An ink tray for a self-inking date stamp holds a felt pad, 24.5 x 17.4 x 5 mm, face down, with its face 0.9 mm above the two ledges on which the tray lies (the datum). The ledges leave 27.8 mm between them and the walls above them are 29.6 mm apart; the deck is 7.3 mm up, and 5 mm long lugs at mid-depth narrow the room to 27.8 mm from 6 mm up, so that a tray put in upside down can be stopped. Type presses up into the felt with 4.5 N, and two sprung detents, 5 mm wide with 1.2 mm tip radius, hang to 6.65 mm at 10.3 mm either side of the centre. A finger slides the tray out to front or back of a 22.6 mm deep frame, in an office; 300,000 a year.

The pad hangs from the roof, so the roof sets the height: 0.9 mm of rim, 5 mm of felt and 1.2 mm of plastic make 7.1 mm, which leaves 0.2 mm under the deck. The rim and the feet under it keep the wet face 3.4 mm off a table.

It is a plain ABS box from a two-plate mould, parted at the rim, with 1.2 mm walls and no undercut. The body is 27.2 mm wide and passes between the lugs. Runners 29.2 mm wide and 2 mm high slide on the ledges with 0.2 mm a side. The lugs alone do not stop a tray that is upside down: its roof drops 1.5 mm between the ledges, until the 5.6 mm high ribs on its sides lie on them, and the runners, then from 3.6 to 5.6 mm up, pass 0.4 mm under the lugs. So its side walls go on down past the rim near the four corners, as feet 2.5 mm high, 3 mm long and 1.2 mm thick. Upside down, the feet stand over the ribs, up to 5.6 + 2.5 = 8.1 mm above the ledges, and strike the deck, as the frame's mouth, with its draft, is at most 7.6 mm high there. The right way up, they hang between the ledges with 0.3 mm a side, clear of the type and its wheels, and the frame stays as it is.

Two notches across the roof, 0.4 mm deep, take the detents and centre the tray. They are 5.6 mm long for the 5 mm detents. The tray is 20.8 mm deep, inside the frame, and alike front and back, so it goes in from either side.

The part in CadQuery (millimetres):

```python
"""Tray."""

import math

import cadquery as cq

PLAY = 0.2  # of moulded running fits
DRAFT = 0.6
ROOT_R = 0.4  # of inside corners
FRAME_BOW = 230
WINDOW_W, LEDGE_Z, DECK_Z = 29.6, 34, 41.3
TONGUE_X = 10.3
TONGUE_W = 5
DETENT_R = 1.2
DETENT_BITE = 0.4
KEY_H = 1.3
TRAY_W, TRAY_D, TRAY_H, TRAY_CORNER = 27.2, 20.8, DECK_Z - LEDGE_Z - PLAY, 0.6
RUNNER_W, RUNNER_H = WINDOW_W - 2 * PLAY, 2
TRAY_WALL, TRAY_RIB_Y = 1.2, 8
TRAY_FOOT_L, TRAY_FOOT_H = 3, 2.5  # upside down, the feet strike the deck


def barrel(width, depth, bow, corner):
    """A plan with straight sides and a bowed front and back."""
    x = width / 2
    y = depth / 2 - bow + math.sqrt(bow**2 - x**2)
    return (
        cq.Sketch()
        .segment((x, -y), (x, y))
        .arc((x, y), (0, depth / 2), (-x, y))
        .segment((-x, y), (-x, -y))
        .arc((-x, -y), (0, -depth / 2), (x, -y))
        .assemble()
        .vertices()
        .fillet(corner)
    )


body = (
    cq.Workplane("XY")
    .placeSketch(barrel(TRAY_W, TRAY_D, FRAME_BOW, TRAY_CORNER))
    .extrude(TRAY_H, taper=DRAFT)
)
runners = (
    cq.Workplane("XY")
    .placeSketch(barrel(RUNNER_W, TRAY_D, FRAME_BOW, TRAY_CORNER))
    .extrude(RUNNER_H, taper=DRAFT)
)
ribs = (
    cq.Workplane("XY")
    .pushPoints([(0, -TRAY_RIB_Y), (0, TRAY_RIB_Y)])
    .rect(RUNNER_W, TRAY_WALL)
    .extrude(TRAY_H - KEY_H - PLAY, taper=DRAFT)
)
# feet below the rim, in line with the ribs
feet = (
    cq.Workplane("XY")
    .rect(TRAY_W - TRAY_WALL, 2 * TRAY_RIB_Y, forConstruction=True)
    .vertices()
    .rect(TRAY_WALL, TRAY_FOOT_L)
    .extrude(-TRAY_FOOT_H, taper=DRAFT)
)
cavity = (
    cq.Workplane("XY")
    .placeSketch(
        barrel(TRAY_W - 2 * TRAY_WALL, TRAY_D - 2 * TRAY_WALL, FRAME_BOW, TRAY_CORNER)
    )
    .extrude(TRAY_H - TRAY_WALL, taper=DRAFT)
    .faces(">Z")
    .edges()
    .fillet(ROOT_R)
)
# notches for the detents
notches = (
    cq.Workplane("YZ", origin=(TONGUE_X, 0, TRAY_H - DETENT_BITE + DETENT_R))
    .circle(DETENT_R)
    .extrude((TONGUE_W + 3 * PLAY) / 2, both=True)
    .mirror("YZ", union=True)
)

result = body.union(runners).union(ribs).union(feet).cut(cavity).cut(notches)
```
